- Closes the right side, and the front as far as the central channel, of the drive box on a hand-pushed lifter.
- Datum: front right corner of the box floor's top face. Distances run back, inward and up, in mm.
- Floor edge: 180 long, front to back.
- Deck: underside 537.5 up, its edge 47 further in, so the side leans inward by 5 degrees.
- Central steel channel: vertical, its side face 136 in, its front edge flush with the box front.
- Removable plastic cover: slides in from behind, inside the side wall, to 157 back. Three M5 hand screws hold it, 167 back and 142, 275 and 408 up the slope. It is a formed part and varies by about a millimetre.
- Battery charger, 0.45 kg, behind the front wall: two M4 fixings 87 in, 199.5 and 355.5 up. Earth terminal, M4: 87 in, 417.5 up.
- Indoor use. 800 needed a year.

Side and front wall meet at a right angle along the leaning corner, so one sheet with one bend makes both. It is 2.5 mm S235, laser-cut, folded to a 2.5 mm inside radius, welded to floor, channel and deck, then powder coated. The fold replaces a corner weld about 540 mm long.

The front wall tapers, because its outer edge follows the lean while its inner edge stands upright against the channel. Its outline is cut flat, before folding.

The three cover holes are 7 mm for M5 screws, which gives the formed cover 1 mm each way. They lie 13 mm from the rear edge, where the cover overlaps the wall. Three 4 mm holes in the front wall take self-clinching M4 studs for the charger and the earth terminal, so nobody has to hold a screw head from outside. Powder insulates, so the inside face round the earth stud is masked before coating, and the earth terminal clamps on bare steel.

CAD program (FreeCAD, mm):

```python
"""Right side, in its own frame: the origin is its outer lower front corner, x points forward, y inward and z up the slope.

The constants are in the lifter's frame: x forward, y to the left from its middle, z up from the ground.
"""

from math import cos, radians, sin, sqrt

import FreeCAD as App
import Part
from FreeCAD import Vector

SHEET = 2.5
ARM_Z = 160
FLOOR_Z = ARM_Z + SHEET
BOX_REAR, BOX_FRONT, BOX_Y, DECK_Z, LEAN = -135, 45, 191, 700, 5
KNOB_X, KNOB_UP = -122, (142, 275, 408)  # up the leaning side
SPINE_Y = 55
CHARGER_AT = (-104, 440)
CHARGER_PITCH = 156
EARTH_AT = (-104, 580)
SIDES = (-1, 1)

PANEL_FOOT = FLOOR_Z + 2 * SHEET * sin(radians(LEAN))
PANEL_H = (DECK_Z - PANEL_FOOT) / cos(radians(LEAN))
PANEL = App.Placement(
    Vector(BOX_FRONT, -BOX_Y, PANEL_FOOT),
    App.Rotation(Vector(1, 0, 0), -LEAN),
)
STUDS = [*[(CHARGER_AT[0], CHARGER_AT[1] + s * CHARGER_PITCH / 2) for s in SIDES], EARTH_AT]


def on_front(y, z):
    """A point of the box's front, as (y, z) in the panel's own frame."""
    p = PANEL.inverse().multVec(Vector(BOX_FRONT, y, z))
    return p.y, p.z


bend = 2 * SHEET
length = BOX_FRONT - BOX_REAR
edge = [on_front(-SPINE_Y, z) for z in (FLOOR_Z, DECK_Z)]

# the side sheet with its bend
outer_start = Vector(-bend, 0, 0)
outer_mid = Vector(-bend + bend / sqrt(2), bend - bend / sqrt(2), 0)
outer_end = Vector(0, bend, 0)
inner_start = Vector(-SHEET, bend, 0)
inner_mid = Vector(-bend + (bend - SHEET) / sqrt(2), bend - (bend - SHEET) / sqrt(2), 0)
inner_end = Vector(-bend, SHEET, 0)
rear_outer = Vector(-length, 0, 0)
rear_inner = Vector(-length, SHEET, 0)
profile = Part.Wire([
    Part.LineSegment(rear_outer, outer_start).toShape(),
    Part.Arc(outer_start, outer_mid, outer_end).toShape(),
    Part.LineSegment(outer_end, inner_start).toShape(),
    Part.Arc(inner_start, inner_mid, inner_end).toShape(),
    Part.LineSegment(inner_end, rear_inner).toShape(),
    Part.LineSegment(rear_inner, rear_outer).toShape(),
])
panel = Part.Face(profile).extrude(Vector(0, 0, PANEL_H))

# the front flange
corners = [Vector(-SHEET, y, z) for y, z in [(bend, 0), *edge, (bend, PANEL_H)]]
flange = Part.Face(Part.makePolygon(corners + corners[:1])).extrude(Vector(SHEET, 0, 0))
panel = panel.fuse(flange)

# knob holes
holes = [
    Part.makeCylinder(7 / 2, SHEET, Vector(KNOB_X - BOX_FRONT, 0, up), Vector(0, 1, 0))
    for up in KNOB_UP
]

# stud holes
holes += [
    Part.makeCylinder(4 / 2, SHEET, Vector(-SHEET, *on_front(*p)), Vector(1, 0, 0))
    for p in STUDS
]

result = panel.cut(holes)
Part.show(result)
```
